A glove box has one vacuum gauge on its main chamber and one on its antechamber. Design the fitting that holds a gauge and connects it to the gas space.

- The same part must suit a flat wall 8 mm thick and the top of a 220 mm tube with a 5 mm wall. Both are 304 stainless with a 9.2 mm hole. It may not stand out inside the tube.
- The gauge has a male G1/8 thread that goes in 8 mm, set in thread sealant.
- On the tube, needle valves stand 55 mm to either side and are screwed in before the gauge. Their handwheels sweep over the fitting, with their lowest edge 20 mm above the tube.
- It must hold full vacuum for 12 hours. The gauge only reads pressure; no gas flows through.
- Room at 10 to 40 °C; wiped with water and 70% ethanol.
- Make 400 a year.

This is a short round socket, turned from 304 so that it can be welded to the 304 wall or tube, and powder coated with the box.

The valve wheels limit its height to 20 mm. I make it 18, so they pass over with 2 mm to spare. That still gives a G1/8 thread 10 mm deep for the 8 mm of gauge thread. The core drill stops at 11.8 mm, which leaves 6.2 mm of thicker metal between the thread and the weld.

The body is 14 mm across, with 2.1 mm of wall outside the thread.

A 9 mm spigot centres the socket in its 9.2 mm hole, and the body's shoulder rests on the surface. The spigot is 5 mm long, so it ends level with the inside of the tube.

A 4 mm bore joins the thread to the gas space. It can be narrow because no gas flows through it.

CAD program (FreeCAD, mm):

```python
"""Gauge socket."""

import FreeCAD as App
import Part
from FreeCAD import Vector

G18 = 9.73
G18_PITCH = 0.907
SPIGOT_D = 9
SPIGOT_L = 5
SOCKET_D, SOCKET_L, SOCKET_THREAD = 14, 18, 10
NOZZLE_BORE = 4


def stack(steps, z=0):
    """Adds round steps (diameter, length), one on the other."""
    cylinders = []
    for d, length in steps:
        cylinders.append(Part.makeCylinder(d / 2, length, Vector(0, 0, z)))
        z += length
    return cylinders[0].multiFuse(cylinders[1:]).removeSplitter()


def bore(part, d, start, end):
    """Cuts a hole along Z."""
    return part.cut(Part.makeCylinder(d / 2, abs(end - start), Vector(0, 0, min(start, end))))


def tapped(part, d, pitch, top, depth):
    """Cuts a blind thread, drilled two pitches deeper."""
    part = bore(part, d, top, top - depth)
    return bore(part, round(d - pitch, 1), top, top - depth - 2 * pitch)


def rim(part, z, d):
    """The round edge of that diameter at that height."""
    return [e for e in part.Edges if isinstance(e.Curve, Part.Circle) and abs(e.Curve.Center.z - z) < 1e-4 and abs(2 * e.Curve.Radius - d) < 1e-4]


socket = stack([(SPIGOT_D, SPIGOT_L), (SOCKET_D, SOCKET_L)], -SPIGOT_L)
socket = socket.makeChamfer(0.5, rim(socket, SOCKET_L, SOCKET_D))
socket = bore(socket, NOZZLE_BORE, -SPIGOT_L, SOCKET_L)
socket = tapped(socket, G18, G18_PITCH, SOCKET_L, SOCKET_THREAD)

result = socket.removeSplitter()
Part.show(result)
```
